- Job: keep a switch box's hinged cover shut while the switch is on. It sits on the inside of the cover, and a beak inside the box enters it.
- The beak is part of a 3 mm lever that turns about an axis 57.5 mm below the cover's inner face. It is 7 mm wide and curved on a 44 mm radius about that axis.
- Measured sideways from the axis, its tip stands at 7 mm when the switch is off and at about 28 mm when on.
- When off, the cover must swing open freely. When on, it may open by 1 degree at most; the hinge is 493 mm away.
- On the end-wall side, latch studs end 10.5 mm from the lever's mid-plane.
- Take a 200 N heave on the cover, all of it on this part.
- Yearly need 1,500; dry indoor air.

The beak moves sideways and the cover lifts, so a window in an upright leg does the job: the beak slides through it and the leg cannot rise.

The part is an angle of 2.5 mm DC01, laser-cut, folded once and welded to the cover by its foot. The leg stands 11 mm to the side of the lever's axis. At OFF the beak's tip stops about 4 mm short of it, and at ON it is well through.

At the leg the curved beak is 42.2 mm above its axis, not 44, so the window's centre is 15.3 mm below the cover. The window is 10.5 mm high for the 7 mm beak. That allows at most 3.5 mm of lift, and 3.5 / 493 is 0.4 degrees. It is 6 mm wide, 1.5 mm clear on each side of the lever.

The leg is 17 mm wide and stays 2 mm clear of the latch studs. The strips beside the window carry 200 N / (2 x 5.5 x 2.5) = 7 MPa in tension, but bending counts for more. The beak's underside, on a 40.5 mm radius, bears on the leg's far face, 13.5 mm to the side of the axis. It slopes 19.5 degrees there, and so also pushes the leg sideways with 200 x tan 19.5 = 71 N. At the top of the window that makes 71 x 10.5 + 200 x 1.25 = 996 Nmm on a section modulus of 2 x 5.5 x 2.5^2 / 6 = 11.5 mm3, or 87 MPa. Together that is 94 MPa, against a yield of at least 140 MPa for DC01.

The model, in OpenSCAD:

```openscad
// Cover catch.

$fn = 96;

DEPTH = 124;
BRACKET = 2.5;
PLATE = 3;
FOOT = 25;
HUB = [-66.5, 113.5];
BEAK_R = 44;
BEAK_W = 7;
CATCH_W = 17;

eps = 0.01;

m = BRACKET / 2;
window = -HUB.x + BEAK_R - 1.8 - DEPTH;

function arc(c, r, from, to, n = $fn / 4) =
    [for (i = [0 : n]) let (a = from + (to - from) * i / n) c + r * [cos(a), sin(a)]];

// Section of a strip of thickness t, bent at the origin: one leg down to y = low, one out to x = foot.
module bent(low, foot, t) {
    radius = 1.5 * t;  // of the middle line
    c = [radius + t / 2, -radius - t / 2];
    polygon(concat(
        [[0, low]],
        arc(c, radius + t / 2, 180, 90),
        [[foot, 0], [foot, -t]],
        arc(c, radius - t / 2, 90, 180),
        [[t, low]]
    ));
}

module catch() {
    difference() {
        rotate([90, 0, 90])
            linear_extrude(CATCH_W, center = true)
                bent(window - 12, FOOT, BRACKET);
        translate([0, m, window])
            cube([2 * PLATE, BRACKET + 2 * eps, BEAK_W + 3.5], center = true);
    }
}

catch();
```
